Closing the far end of an exhaust muffler is this part's whole job. Datum: the end of the muffler's tube, on its axis; z outwards.

The tube is thin perforated steel, 78 mm outside, with a felt sleeve inside it that spans 70.8 to 76.8 mm. Both end at z = 0 and must be held there. Two M4 tie rods, 25 mm either side of the axis, come through from the other end and stop at z = 13. Their nuts, 3.2 mm high and 7 mm across flats, pull the cap onto the tube.

The muffler sticks out from the pump at shin height, so it gets knocked. Exhaust air inside is damp and pulsing at low pressure. We build 5,000 a year.

Knocks and a clean rim favour a casting over thin sheet, so I die cast it in A380 and tumble it. It needs no machining: even the two 4.5 mm rod holes are cored.

A flat ring inside, from 66 to 78 mm across, bears on the felt and the tube together, so both are trapped by the same two nuts. A 7 mm skirt goes round the tube and stops a knock from pushing it sideways. It opens slightly towards its mouth, which helps both assembly and release from the die.

The middle is raised 6 mm as a shallow crown, 72 mm across, with walls of about 3 mm. The step stiffens the plate where the nuts pull on it. It also puts the nuts' seat at z = 9, so the rods stand 4 mm through and fill the 3.2 mm nuts.

The model, in CadQuery:

```python
"""Muffler end cap."""

import cadquery as cq

CAP_R = 43
CAP_T = 3
SKIRT = 7
END_R = 36
END_H = 6
SHELL_R = 39
TIE_R = 25


def rims(body, *radii):
    """The round edges of a body that have the given radii."""
    return body.edges("%CIRCLE").filter(lambda e: any(abs(e.radius() - r) < 1e-3 for r in radii))


cap = (
    cq.Workplane("XZ")
    .polyline([
        (0, END_H), (END_R - 3.5, END_H), (END_R - 3, 0), (SHELL_R + 0.1, 0), (SHELL_R + 0.5, -SKIRT),
        (CAP_R, -SKIRT), (CAP_R - 0.3, CAP_T), (END_R + 0.5, CAP_T), (END_R, CAP_T + END_H),
        (0, CAP_T + END_H),
    ])
    .close()
    .revolve(360, (0, 0, 0), (0, 1, 0))
)
cap = rims(cap, END_R - 3.5, END_R + 0.5).fillet(1)
cap = rims(cap, CAP_R - 0.3, END_R).fillet(2)

ties = (
    cq.Workplane("XY", origin=(0, 0, END_H))
    .pushPoints([(-TIE_R, 0), (TIE_R, 0)])
    .circle(4.5 / 2)
    .extrude(CAP_T, taper=-3)
)

result = cap.cut(ties)
```
